The cylinder of an air gripper is closed from below by this part, which lies between the 116 mm gripper body and a flat carrier seat. Up from that seat, the body begins at 7 mm with an 85 mm mouth, and the piston must stop at 12, where it can land with 3.1 kN while a 10 mm screw head hangs 7 mm below it. Opening air at 6 bar arrives in the centre; closing air passes into the body at (45.4, -14.5) on one of the carrier's two seats and at (-45.4, 14.5) on the other. The same base serves both, so the closing way that is not fed must be sealed against the seat, and a third way in the body at (-45.4, -14.5) must be kept shut. Three M6 screws and two 5 mm dowels pass through on a 101 mm circle, the body has three M5 threads at radius 47.5, and 200 bases a year are needed.

A flange of 116 × 7 mm carries a plug that fits the cylinder's mouth and holds an O-ring in its rim. All of this is round, so it is turned from 6061 bar, then drilled and milled.

The piston lands on a 32 mm boss, 0.5 mm higher than the plug. About 560 mm² of it bears, so 3.1 kN gives only 5.5 MPa. A well 14 mm wide and 8 mm deep takes the screw head with 1 mm to spare below it. A 5 mm slot across the boss leads the opening air out under the seated piston.

O-ring seats surround the two closing ways on both faces and the central way on the carrier's side. A seat without a hole, on the body's side, shuts the third way. Three M5 countersunk screws hold the base to the body and stay below the seat face. The rim also has three 8.5 mm notches in line with the jaws.

The model, in build123d:

```python
"""Gripper base."""

import math
from typing import NamedTuple
from build123d import *

GROOVE_W = 2.7
GROOVE_DEPTH = 1.65
PORT_SEAT = (8.5, 1.15)  # for an O-ring 5 x 1.5
JAW_ANGLES = (0, 120, 240)
BODY_D = 116
BASE_T = 7
BOLT_R = 50.5
BASE_NOTCH_W, BASE_NOTCH_R = 8.5, 54
BORE_TOP = 33
STROKE = 12
MOUTH_D = 85
PISTON_H = 9
BOSS_D = 32
BOSS_H = 0.5
PISTON_FOOT = BORE_TOP - PISTON_H
BASE_TOP = PISTON_FOOT - STROKE
BASE_SEAL_Z = 9.1
BASE_SLOT_W = 5
RISER_X = 45.4
RISER_Y = 14.5
OPEN_RISER, CLOSE_RISERS = (-RISER_X, -RISER_Y), [(RISER_X, -RISER_Y), (-RISER_X, RISER_Y)]
ROUND_PLAY = 0.08  # on a diameter
DRILL_POINT = 140


def turned_by(point, angle):
    return tuple(Vector(*point).rotate(Axis.Z, angle))[:2]


def threefold(*points, start=0):
    return [turned_by(p, start + a) for a in JAW_ANGLES for p in points]


def above(z):
    return Plane.XY.offset(z)


class Holes(NamedTuple):
    """Like holes in one face: drill and depth; tap (size, depth); reamed depth; flat counterbore (size, depth); 90 degree mouth.
    lead: the depth of a 60 degree mouth on a bored seat. behind: they enter from the plane's other side."""
    face: Plane
    at: list
    d: float
    depth: float
    tap: tuple = None
    ream: float = 0
    sink: tuple = None
    mouth: float = 0
    lead: float = 0
    behind: bool = False

    def places(self, down=0):
        """Each hole's place, so far under its mouth, with z out of the hole."""
        return [self.face.location * Pos(*p) * Rot(180 * self.behind, 0, 0) * Pos(0, 0, -down) for p in self.at]

    def seats(self):
        return self.places(self.sink[1] if self.sink else 0)

    @property
    def drill(self):
        return round(self.d - 0.2, 1) if self.ream else self.d


BOLTS = threefold((BOLT_R, 0), start=60)
GRIPPER_PINS, BASE_SCREWS = [(0, BOLT_R), (0, -BOLT_R)], threefold((47.5, 0), start=15)
BASE_HOLES = [Holes(above(0), BASE_SCREWS, 5.5, BASE_T + 1, mouth=2.95, behind=True), Holes(above(0), BOLTS, 6.6, BASE_T + 1, behind=True),
              Holes(above(0), GRIPPER_PINS, 5.2, BASE_T + 1, behind=True), Holes(above(0), [(0, 0), *CLOSE_RISERS], 4, BASE_T + 1, sink=PORT_SEAT, behind=True)]
BASE_SEATS = Holes(above(BASE_T), [OPEN_RISER, *CLOSE_RISERS], 0, 0, sink=PORT_SEAT)
BASE_WELL = Holes(above(BASE_TOP), [(0, 0)], 0, 0, sink=(14, 8))  # for the piston screw's head


def half_section(points):
    """The sketch of a turned piece, from (diameter, z) corners."""
    with BuildSketch(Plane.XZ) as section:
        with BuildLine():
            Polyline(*[(d / 2, z) for d, z in points], close=True)
        make_face()
    return section.sketch


def panel(size, radius, at=(0, 0)):
    with BuildSketch() as flat:
        with Locations(at):
            RectangleRounded(*size, radius)
    return flat.sketch


def slots(width, start, end, angles=(0,)):
    """Radial slots with round ends, their centres from start to end."""
    with BuildSketch() as flat:
        with Locations(*[Rot(0, 0, a) * Pos((start + end) / 2, 0) for a in angles]):
            SlotCenterToCenter(end - start, width)
    return flat.sketch


def slab(flat, plane, height, bevel=0, both=False):
    """The outline raised from the plane, with its far edge or both bevelled."""
    with BuildPart() as block:
        extrude(plane * flat, amount=abs(height), dir=plane.z_dir * math.copysign(1, height))
        if bevel:
            ends = block.faces().filter_by(plane).sort_by(Axis(plane.origin, plane.z_dir * height))
            chamfer([e for f in (ends if both else ends[-1:]) for e in f.edges()], bevel)
    return block.part


def pocket_room(flat, plane, depth, bevel):
    """The room of one pocket with a bevelled mouth."""
    blank = slab(panel((500, 500), 1), Plane.XY, -depth)
    with BuildPart() as wall:
        add(blank)
        add(slab(flat, Plane.XY, -depth), mode=Mode.SUBTRACT)
        mouth = min(wall.faces().filter_by(Plane.XY), key=lambda f: abs(f.center().Z))
        chamfer(mouth.inner_wires()[0].edges(), bevel)
    return plane * (blank - wall.part)


def pocket(flat, plane, depth, bevel=0):
    """Sinks the outline into the piece being built; a negative depth goes along the plane's z."""
    for face in flat.faces():
        add(pocket_room(face, plane, depth, bevel) if bevel else slab(face, plane, -depth), mode=Mode.SUBTRACT)


def hole_room(h):
    steps = [s[:2] for s in (h.sink, h.tap, h.ream and (h.d, h.ream), h.d and (h.drill, h.depth)) if s]
    flare = h.mouth + h.lead * math.tan(math.radians(30))
    points = [(0, 0), (steps[0][0] + 2 * flare, 0)] + [(steps[0][0], -h.mouth - h.lead)] * bool(flare)
    for k, (d, depth) in enumerate(steps):
        points += [(d, -steps[k - 1][1])] * bool(k) + [(d, -depth)]
    points.append((0, points[-1][1] - h.drill / 2 / math.tan(math.radians(DRILL_POINT / 2))))
    with BuildPart() as room:
        revolve(half_section(points), Axis.Z)
    return room.part


def drill(*groups):
    """Puts the holes into the piece being built."""
    for holes in groups:
        room = hole_room(holes)
        add([place * room for place in holes.places()], mode=Mode.SUBTRACT)


def groove(d, root, z, width=GROOVE_W, ramp=0):
    return [(d, z - width / 2 - ramp), (root, z - width / 2), (root, z + width / 2), (d, z + width / 2 + ramp)]


PLUG_D = MOUTH_D - ROUND_PLAY
BASE_RIM = [(BODY_D, BASE_T - 0.3), (BODY_D - 0.6, BASE_T), (PLUG_D, BASE_T)]
BASE_UPPER = [(PLUG_D, BASE_TOP - BOSS_H - 0.3), (PLUG_D - 0.6, BASE_TOP - BOSS_H), (BOSS_D, BASE_TOP - BOSS_H), (BOSS_D, BASE_TOP)]


def base_notches():
    return slots(BASE_NOTCH_W, BASE_NOTCH_R, BODY_D / 2 + BASE_NOTCH_W, JAW_ANGLES)


def base_air_slot():
    return slots(BASE_SLOT_W, -BOSS_D / 2 - 2, BOSS_D / 2 + 2)


with BuildPart() as base:
    revolve(half_section([(0, 0), (BODY_D, 0), *BASE_RIM, *groove(PLUG_D, MOUTH_D - 2 * GROOVE_DEPTH, BASE_SEAL_Z), *BASE_UPPER, (0, BASE_TOP)]), Axis.Z)
    pocket(base_notches(), above(BASE_T), BASE_T)
    pocket(base_air_slot(), above(BASE_TOP), BASE_SLOT_W / 2)  # lets air under the seated piston
    drill(*BASE_HOLES, BASE_SEATS, BASE_WELL)

result = base.part
```
